This ring closes the foot of a ball screw actuator. It clamps the screw's bearings, carries the actuator's tube and seats its lower end-stop buffer. Take z = 0 at the upper face of the bearings, on the screw's axis.

- Bearings: two, 47 mm outside. Press only on the outer rings, whose inner edge is at 34 mm.
- Housing: 47 mm bore, top face at z = 2, collar 100 mm across, four M8 tapped holes on an 86 mm circle.
- Tube: 70 mm outside, internal thread M62 × 1.5, 15 mm deep, lower end at z = 12.
- Buffer: polyurethane, 28/45 × 40 mm, foot at z = 6. It bulges when crushed.
- Screw: 25 mm, turning.

At worst the buffer pushes down with 26 kN, and the tube pulls up with 19 kN. It is dry inside, with some grease. We need 120 a year.

Everything here is round about one axis, so I turn it from C45 and drill the four 9 mm screw holes in a jig.

A nose of 39 to 46.96 mm enters the housing and touches only the bearings' outer rings. The flange starts at z = 2.3, so 0.3 mm stays open above the housing and the screws' whole force reaches the bearings. Four M8 screws at 10 N m give about 4 × 10 / (0.2 × 0.008) = 25 kN, more than the 19 kN pull of the tube.

The tube screws onto an M62 × 1.5 spigot and stops on the flange at z = 12. An undercut of 59.6 mm lets its thread run fully home.

The buffer stands in a 45.4 mm cup only 3 mm deep. Above that the wall opens to 54 mm, which gives the polyurethane room to bulge. The floor under it is 5 mm thick, and its 28 mm hole clears the screw.

The model, in CadQuery:

```python
"""Bearing ring."""

import cadquery as cq

CLEAR = {3: 3.4, 4: 4.5, 5: 5.5, 6: 6.6, 8: 9, 10: 11, 12: 13.5, 16: 18}
BEARING_Z = 143
LIP_BORE = 39
THRUST_BEARING = (20, 47, 14)
RING_Z = BEARING_Z + 2 * THRUST_BEARING[2]
RING_D = 100
RING_PCD = 86
RING_FLOOR = 6
TUBE_Z = RING_Z + 12
TUBE_THREAD = 62
SPIGOT = 12
RELIEF = 3.15
LOWER_BUFFER = (28, 45, 40)

top, pilot, (bore, outer, _) = TUBE_Z - RING_Z, THRUST_BEARING[1] - 0.04, LOWER_BUFFER

# Half section as (diameter, z), chamfers included
section = [
    (bore, 1),
    (LIP_BORE, 1),
    (LIP_BORE, 0),
    (pilot - 2 * 0.4, 0),
    (pilot, 0.4),
    (pilot, 2.3),
    (RING_D - 2 * 0.5, 2.3),
    (RING_D, 2.3 + 0.5),
    (RING_D, top - 1),
    (RING_D - 2 * 1, top),
    (TUBE_THREAD - 2.4, top),
    (TUBE_THREAD - 2.4, top + RELIEF),
    (TUBE_THREAD, top + RELIEF),
    (TUBE_THREAD, top + SPIGOT - 1),
    (TUBE_THREAD - 2 * 1, top + SPIGOT),
    (54 + 2 * 1, top + SPIGOT),
    (54, top + SPIGOT - 1),
    (54, top + 2),
    (outer + 0.4, top - 3),
    (outer + 0.4, RING_FLOOR),
    (bore, RING_FLOOR),
]

ring = (
    cq.Workplane("XZ")
    .polyline([(d / 2, z) for d, z in section])
    .close()
    .revolve(360, (0, 0, 0), (0, 1, 0))
)

bolt_holes = (
    cq.Workplane("XY")
    .polarArray(RING_PCD / 2, 45, 360, 4)
    .circle(CLEAR[8] / 2)
    .extrude(top)
)

result = ring.cut(bolt_holes)
```
